The electrics bay of a field robot has a removable 2 mm sheet roof, bedded on sealing tape. At its front edge the roof lies on a 40 mm square cross tube with 5 mm corner radii. Two 40 mm posts stand on that tube across its full depth, so the roof is notched round them, and the notches reach 4 mm behind the tube. The tape has nothing to lie on there. Design the piece that closes this gap.

Datum is the cross tube's rear face. Side rails stand 500 mm apart, and all tops are level. The next cross tube begins 510 mm behind the datum. Equipment plates 480 mm long must still go down through the opening, with some play. The load is the tape's squeeze and a hand leaning on the roof. Outdoor use, rain and vibration. We need 20 a year.

The tape needs a level land behind the notches, and the equipment plates need the opening. A flat S235 strip, 500 × 20 × 8 mm, does both. It is laser-cut, then welded to the cross tube and the side rails and coated with the frame.

The width is a compromise. The notches take 4 mm, so 16 mm is left under the roof for tape. The opening shrinks from 510 to 490 mm, which leaves 10 mm of play for a 480 mm plate. A 30 mm strip would leave none.

The thickness follows from the tube's corner. With its top level with the tube, the upper 5 mm of the strip faces the corner radius, which forms a groove for the weld. The lower 3 mm meets the flat wall. The strip is held along its whole length, so a hand's load hardly bends it. It has no holes, because the roof's screws go elsewhere.

The part in CadQuery (millimetres):

```python
"""Roof ledge."""

import cadquery as cq

TUBE = 40
HALF = 290  # half width over the chassis
INNER = HALF - TUBE
LEDGE_W, LEDGE_T = 20, 8  # carries the roof's seal behind the tower posts

ledge = cq.Workplane("XY").box(2 * INNER, LEDGE_W, LEDGE_T, centered=(True, False, False))

result = ledge
```
